A drone's removable arm slides into this piece, which sits behind the body's side panel and passes the arm's load to it. Datum: the arm's axis at the body face, x outward, y across, z up.

- Arm: a 34.88 mm spigot reaching x = −51, with an O-ring 35.6 mm across at x = −11.5.
- Panel: its back face crosses the axis at x = −8 and leans 2.5° from square to it, with its top outward. Four M4 × 12 countersunk screws come through at y, z = ±17, parallel to the axis, with heads at x = −3.5. Down to x = −14, ribs leave 48 mm of width.
- Electrical socket: bears on a face at x = −52, held by two M3 screws at y = ±22.5. Its 24 mm nose enters from behind.
- A 4 × 10 mm pin at x = −28 projects 1.6 mm into the spigot's keyway, from the left or the right.
- Load: 80 N upward at x = 463.
- 480 a year.

The load makes 80 × 0.463 = 37 N m at the body face, so the spigot needs a long, accurate bore. I mill the block from 6061-T6 and anodise it with the fits masked.

The bore is 35 mm, which gives the spigot 0.12 mm of play, and runs through to x = −52. A 45° cone ends at x = −9.2 and leads the O-ring in without cutting it.

A flange 42 mm square fits between the ribs. Its front is cut at 2.5° to lie flat on the panel, and it runs back to x = −21, deep enough for blind M4 threads. Behind it, a 38 mm barrel saves mass, with a wall of only 1.5 mm.

Two ears, 7 mm thick, run along the barrel. They hold the socket's M3 threads and give the pin about 8 mm of grip. The pin's hole goes through both ears, so one block serves either side.

The part in CadQuery (millimetres):

```python
"""Root block."""

import cadquery as cq

DIHEDRAL = 2.5
PITCH = {2: 0.4, 2.5: 0.45, 3: 0.5, 4: 0.7, 5: 0.8}
PANEL_PAD = 8  # face to the root block
BLOCK_W, BLOCK_FLANGE, BLOCK_BOLT = 42, -21, 17  # root block
BLOCK_D, BLOCK_END, BLOCK_EAR = 38, -52, 7  # its barrel, with an ear on each side
BLOCK_LEAD_IN = -9.2  # where the cone that leads the O-ring in meets the bore
SOCKET_SCREWS = [(-22.5, 0), (22.5, 0)]
SEAT_X = -3.5
SPIGOT_D = 35
KEY_D = 4
KEY_X = -28
KEY_PRESS = 0.02
OUT = 1
IN = -1


def rods(d, x, spots, way, length):
    return cq.Workplane("YZ", origin=(x, 0, 0)).pushPoints(spots).circle(d / 2).extrude(way * length)


def tapped(m, x, spots, way, depth):
    """Blind threads, drilled three pitches deeper."""
    thread = rods(m, x, spots, way, depth)
    return thread.union(rods(m - PITCH[m], x, spots, way, depth + 3 * PITCH[m]))


block_bolts = [(y, z) for y in (-BLOCK_BOLT, BLOCK_BOLT) for z in (-BLOCK_BOLT, BLOCK_BOLT)]

flange = (
    cq.Workplane("YZ", origin=(BLOCK_FLANGE, 0, 0))
    .rect(BLOCK_W, BLOCK_W)
    .extrude(-BLOCK_FLANGE)
    .edges("|X")
    .fillet(3)
)
beyond_face = (
    cq.Workplane("XY")
    .box(BLOCK_W, 2 * BLOCK_W, 2 * BLOCK_W, centered=(False, True, True))
    .translate((-PANEL_PAD, 0, 0))
    .rotate((0, 0, 0), (0, 1, 0), DIHEDRAL)
)

ears = (
    cq.Workplane("YZ", origin=(BLOCK_END, 0, 0))
    .slot2D(2 * SOCKET_SCREWS[1][0] + BLOCK_EAR, BLOCK_EAR)
    .extrude(BLOCK_FLANGE - BLOCK_END)
)
barrel = (
    cq.Workplane("YZ", origin=(BLOCK_END, 0, 0))
    .circle(BLOCK_D / 2)
    .extrude(BLOCK_FLANGE - BLOCK_END)
    .union(ears)
    .edges("|X")
    .filter(lambda e: abs(e.Center().y) < BLOCK_D / 2)
    .fillet(4.2)
)

bore = (
    cq.Workplane("XY")
    .polyline([
        (0, 0),
        (0, SPIGOT_D / 2 - BLOCK_LEAD_IN),
        (BLOCK_LEAD_IN, SPIGOT_D / 2),
        (BLOCK_END, SPIGOT_D / 2),
        (BLOCK_END, 0),
    ])
    .close()
    .revolve(360, (0, 0), (1, 0))
)
key = (
    cq.Workplane("XZ", origin=(KEY_X, 0, 0))
    .circle((KEY_D - KEY_PRESS) / 2)
    .extrude(BLOCK_W, both=True)
)

result = (
    flange.cut(beyond_face)
    .union(barrel)
    .cut(bore)
    .cut(key)
    .cut(tapped(4, SEAT_X, block_bolts, IN, 13.5))
    .cut(tapped(3, BLOCK_END, SOCKET_SCREWS, OUT, 9))
)
```
